Four live poles of a 125 A tap-off box, 690 V insulation, sit in this block; blades on the lid enter it to close the circuit. They may break resistive load at 400 V. No 12 mm finger may reach live metal from the lid side.

Positions are x/y from the middle of the box's front edge, z down from the steel back's outer face.

The 1.2 mm back has an opening 106.5x110.5 at -13/111. A base outside it clamps the block, with screws at ±39/47 and ±39/173. Poles: x -52, -26, 0, 26. Contact bars 4 mm thick hang by ears, underside z 7.2, at y 68, 112 and 125, and a toe at y 165, z 40. Clips end at z 56. Leads leave rearward at z 22. Blades, 3 mm thick, fill y 81-99 and 131-149 and swing about y 417, z 86.5. Their carrier stops at z 69.5.

Hook rods, 6 mm, at ±89.5/105 turn 90° and pull outward with 250 N each. A 2.5 mm cross pin on each rod bears on the block from below, at z 40, through a 1.6 mm washer. An earth bar crosses x 52, y 105, to z 22. 4,000 yearly.

Insulation, arc chambers and rod bearings belong together here, and only moulding gives such shapes. The material is flame-rated polyamide with 30% glass. All chambers open toward the trunking, so one core forms them and the contact sets drop in.

Each pole has its own lane, 24 mm wide between 2 mm walls, with partitions between line and load. The blades enter through throats about 4 mm wide, which keep fingers out and squeeze the arc. The throats run 3.9 mm ahead of each blade but only 0.9 mm behind it, because the tips swing forward as the lid opens. Funnels 2.3 mm deep lead the blades in. Slots in the front wall let arc gas out.

Two hollow pillars, 18 x 21 mm, bear the hook rods. At 250 N on about 144 mm² of wall they see 1.7 MPa from the pull alone, low for a standing load on polyamide. A 3 mm strut props each against the block of chambers, slotted on one side for the earth bar, and lugs at the pillars' ends limit the rods' quarter turn.

The model, in build123d:

```python
"""Switch housing. z = 0 is the steel back's outer face and z runs up, so the brief's depths are negative here."""

from math import radians, tan
from build123d import *

SHEET = 1.2
PITCH = 26
POLES, EARTH_X = [i * PITCH for i in (-2, -1, 0, 1)], 2 * PITCH
LINE_Y = 90
LOAD_Y = 140
CLIP_W = 18
BAR_T = 4
BLADE_T = 3
ROOT_H = -7.2
LEAD_H, LEAD_SLOT, TOE_H = -22, 11.5, -40  # the leads are welded on the load bars and leave above their toes
DRAFT, WALL, PILOT, PILOT_L = 0.6, 2.5, 3, 11.2  # mouldings, and their holes for 3.5 screws
ROUND, THIN_ROUND, SHUT_OFF = 1.2, 1, 3  # inside corners, half of a full or a thin wall; lean where a mould's halves shut on each other
JAW_SLOT = 12
BASE_SCREWS = [(x, y) for x in (-39, 39) for y in (47, 173)]
TUB_X, TUB_W, TUB_Y, TUB_L, TUB_H, FLANGE_Y = -PITCH / 2, 4 * PITCH + 2, 111, 110, -67.5, 41
FUNNEL = 2.3
VENT_X = 8
VENT_W = 2
VENT_H = -25
CELLS, CELL_R = [(58, 67.7), (69.3, 110.7), (112.3, 124.7), (126.3, 164)], 2  # chambers of one pole and their corners
HOOK_X = 89.5
HOOK_Y = 105  # behind the contacts that grip the trunking's bars, so that a box set down rests on the hooks
ROD_HOLE = 6.2
PILLAR = (18, 21)
PILLAR_X = HOOK_X - 2
PILLAR_H = -40
CROSS_PIN = 2.5
THRUST_T = 1.6
CUT = Mode.SUBTRACT


def level(z):
    return Plane.XY.offset(z)


def pair(x, y=0):
    return Locations((-x, y), (x, y))


def edges_at(part, at, axis=Axis.Z):
    """The edges whose middles lie at one place along the axis."""
    return part.edges().filter_by_position(axis, at - 0.01, at + 0.01)


def roots(part, at, axis=Axis.Z):
    """Those of them that are inside corners."""
    return edges_at(part, at, axis).filter_by(lambda edge: edge.is_interior)


def outlets():
    """Slots in the switch housing: for leads and load bars at the rear, for arc gas at the front, and for the earth bar in the strut."""
    with BuildPart() as slots:
        for places, width, length, depth in (([(x - BAR_T / 2, CELLS[3][1]) for x in POLES], LEAD_SLOT - 1, 9, LEAD_H - LEAD_SLOT / 2),
                                             ([(x, CELLS[3][1]) for x in POLES], BAR_T + 0.4, 10, TOE_H - 0.2),
                                             ([(x + VENT_X, (CELLS[0][0] + CELLS[1][0]) / 2) for x in POLES], VENT_W, 19, VENT_H),
                                             ([(EARTH_X, HOOK_Y)], JAW_SLOT - 1, 8, -25)):
            with BuildSketch(), Locations(*places):  # the widths hold at the slots' ends
                Rectangle(width - 2 * depth * tan(radians(SHUT_OFF)), length)
            extrude(amount=depth, taper=SHUT_OFF)
    return slots.part


top, floor = -0.1, TUB_H + WALL
throats = [(x, y - 1.5) for x in POLES for y in (LINE_Y, LOAD_Y)]
with BuildPart() as housing:
    with BuildSketch(level(-SHEET)) as tub, Locations((TUB_X, TUB_Y)):
        RectangleRounded(TUB_W, TUB_L, CELL_R + 2)
    extrude(amount=TUB_H + SHEET, taper=DRAFT)
    fillet(edges_at(housing, TUB_H), 3)
    with BuildSketch(level(-SHEET)), pair(PILLAR_X, HOOK_Y):  # pillars that bear the hook rods
        RectangleRounded(*PILLAR, 2.5)
    extrude(amount=PILLAR_H + SHEET, taper=DRAFT)
    with BuildSketch(level(-SHEET)), Locations((0, HOOK_Y)):  # strut on which the pillars lean against each other
        Rectangle(2 * PILLAR_X, 3)
    extrude(amount=PILLAR_H + SHEET, taper=DRAFT)
    fillet(roots(housing, (PILLAR_H - SHEET) / 2), 1.5)  # where the strut meets tub and pillars
    extrude(tub.sketch, amount=SHEET + top)
    with BuildSketch(level(-SHEET)):  # flange under the case's back
        with Locations((TUB_X, FLANGE_Y + 60)):
            RectangleRounded(TUB_W + 8, 120, 2)
        with Locations(*BASE_SCREWS[1::2]), Locations((0, -4)):
            SlotOverall(19, 10, rotation=90)
    extrude(amount=-WALL)
    fillet(roots(housing, -SHEET - WALL), ROUND)
    with BuildSketch(level(-SHEET)), Locations(*BASE_SCREWS):
        Circle(4)
    extrude(amount=-13, taper=DRAFT)
    with BuildSketch(level(-SHEET)), pair(PILLAR_X, HOOK_Y):
        RectangleRounded(PILLAR[0] - 4.4, PILLAR[1] - 4.4, 1.5)
    extrude(amount=PILLAR_H + SHEET + 3, taper=DRAFT, mode=CUT)
    fillet(edges_at(housing, PILLAR_H + 3), THIN_ROUND)
    for s in (-1, 1):  # lugs that stop the rods' cross pins
        with BuildSketch(Plane((s * HOOK_X, HOOK_Y, PILLAR_H))):
            with Locations((s * (CROSS_PIN + 4.5) / 2, 8)):
                Rectangle(4.5, 3.2)
            with Locations((-s * 8, -(CROSS_PIN + 4.5) / 2)):
                Rectangle(3.2, 4.5)
        extrude(amount=-THRUST_T - CROSS_PIN, taper=DRAFT)
    with BuildSketch(level(top)):  # one lane of chambers a pole
        for y0, y1 in CELLS:
            with Locations(*[(x, (y0 + y1) / 2) for x in POLES]):
                RectangleRounded(PITCH - 2, y1 - y0, CELL_R)
    extrude(amount=floor - top, taper=DRAFT, mode=CUT)
    with BuildSketch(level(floor)), Locations(*throats):  # narrow throats that quench the arcs
        Rectangle(8.4, CLIP_W + 9)
    extrude(amount=6.5, taper=DRAFT)
    fillet(edges_at(housing, floor), ROUND)
    with BuildSketch(level(floor + 6.5)), Locations(*throats):
        Rectangle(BLADE_T + 1.3, CLIP_W + 4.8)
    extrude(amount=-6.5 - WALL, taper=DRAFT, mode=CUT)
    with BuildSketch(level(TUB_H + FUNNEL)), Locations(*throats):  # funnels that lead the blades in
        Rectangle(BLADE_T + 1.2, CLIP_W + 4.7)
    extrude(amount=-FUNNEL, taper=-38, mode=CUT)
    with BuildSketch(level(top)), Locations(*[(x, (CELLS[0][1] + CELLS[3][0]) / 2) for x in POLES]):  # seats of the bars' ears
        Rectangle(BAR_T + 0.5, CELLS[3][0] - CELLS[0][1] + 3)
    extrude(amount=ROOT_H - 0.2 - top, taper=DRAFT, mode=CUT)
    add(outlets(), mode=CUT)
    with BuildSketch(level(-SHEET)), Locations(*BASE_SCREWS):
        Circle(PILOT / 2)
    extrude(amount=-PILOT_L, taper=DRAFT, mode=CUT)
    with pair(HOOK_X, HOOK_Y):
        Hole(ROD_HOLE / 2)

result = housing.part
```
